The rear wall of a machine hood needs a bottom member on a flat 20 mm aluminium deck that can be tapped M5. It spans 1,540 mm between two corner posts, whose facing slots open 6.2 mm wide through a 3 mm lip and accept M6 button heads. Measured from the left post, an upright 30 mm square stands on it, centred at 985 mm, with an M6 thread in its core. From the left post to that upright, a 6 mm pane weighing 7 kg must stand in the member, centred in the 30 mm wall. To the right is a door opening. Wall height fixes the member at 30 mm high. The hall is clean and dry, and two are needed a year.

A slotted 30 x 30 profile in 6063-T6 gives the pane its groove without machining. It is sawn to 1,540 mm, drilled, tapped and anodised.

Both ends have an M6 thread 20 mm deep in the core. A button-head screw there hangs in the corner post's slot.

Four M5 countersunk screws hold the sill to the deck, at 100, 560, 1,040 and 1,440 mm. Their heads lie 9.5 mm deep, while the slot's floor is at 9.2 mm. The pane therefore rests on the long floor and not on a screw head, which would load it at a point.

The upright is fixed at 985 mm by an M6 countersunk screw from below. Its head is sunk as deep, so the sill still lies flat on the deck. This screw must go in before the sill is screwed down.

CAD program (CadQuery, mm):

```python
"""Rear sill."""

import cadquery as cq

CLEARANCE = {5: 5.5, 6: 6.6}  # ISO 273 medium
WIDTH = 1600
DEPTH = 1200
P, CORNER_R, CORE = 30, 2, 5
SLOT, LIP, SLOT_WIDE, SLOT_STEP, SLOT_DEEP = 6.2, 3, 16.3, 4.5, 9.2
END_THREAD = 20
HEAD_SUNK = SLOT_DEEP + 0.3
SIDE_SPAN = (2 * P, DEPTH - 2 * P)
REAR_SPAN = (P, WIDTH - P)
DOOR_GAP = 2
DOOR_W = (SIDE_SPAN[1] - SIDE_SPAN[0]) / 2 - 2 * DOOR_GAP
BACK_SPAN = (REAR_SPAN[1] - DOOR_W - 2 * DOOR_GAP, REAR_SPAN[1])  # the door opening, from the upright to the right post
MULLION_X = BACK_SPAN[0] - P / 2


def countersunk(body, face, points, m):
    """The head's top lies HEAD_SUNK deep."""
    head = round(2.24 * m, 1)
    sink = {5: 13.5, 6: 15.5}[m]
    floor = HEAD_SUNK - (sink - head) / 2
    return (
        body.copyWorkplane(face)
        .pushPoints(points)
        .hole(sink, floor)
        .copyWorkplane(face.workplane(offset=-floor))
        .pushPoints(points)
        .cskHole(CLEARANCE[m], sink, 90)
    )


REAR_SILL_SCREWS = [100, 560, 1040, 1440]
MULLION_S = MULLION_X - REAR_SPAN[0]
length = REAR_SPAN[1] - REAR_SPAN[0]

# The T-slot in the top face
half = [
    (SLOT / 2, P / 2),
    (SLOT / 2, P / 2 - LIP),
    (SLOT_WIDE / 2, P / 2 - LIP),
    (SLOT_WIDE / 2, P / 2 - SLOT_STEP),
    (SLOT_WIDE / 2 - SLOT_DEEP + SLOT_STEP, P / 2 - SLOT_DEEP),
]
slot = (
    cq.Workplane("YZ")
    .polyline(half + [(-y, z) for y, z in half[::-1]])
    .close()
    .extrude(length)
)

sill = cq.Workplane("YZ").rect(P, P).extrude(length).edges("|X").fillet(CORNER_R)
for angle in (0, 90, 180, 270):
    sill = sill.cut(slot.rotate((0, 0, 0), (1, 0, 0), angle))

# The core, threaded M6 at both ends
sill = (
    sill.copyWorkplane(cq.Workplane("YZ", origin=(length, 0, 0)))
    .hole(CORE)
    .copyWorkplane(cq.Workplane("YZ", origin=(length, 0, 0)))
    .hole(6, END_THREAD)
    .copyWorkplane(cq.Workplane("YZ", origin=(END_THREAD, 0, 0)))
    .hole(6, END_THREAD)
)

# Sunk below the slot's floor, so that the pane stands on the floor and not on the screw.
top = cq.Workplane("XY", origin=(0, 0, P / 2))
sill = countersunk(sill, top, [(s, 0) for s in REAR_SILL_SCREWS], 5)

# The mullion's bolt, from below
bottom = cq.Workplane(cq.Plane(origin=(0, 0, -P / 2), xDir=(1, 0, 0), normal=(0, 0, -1)))
sill = countersunk(sill, bottom, [(MULLION_S, 0)], 6)

result = sill
```
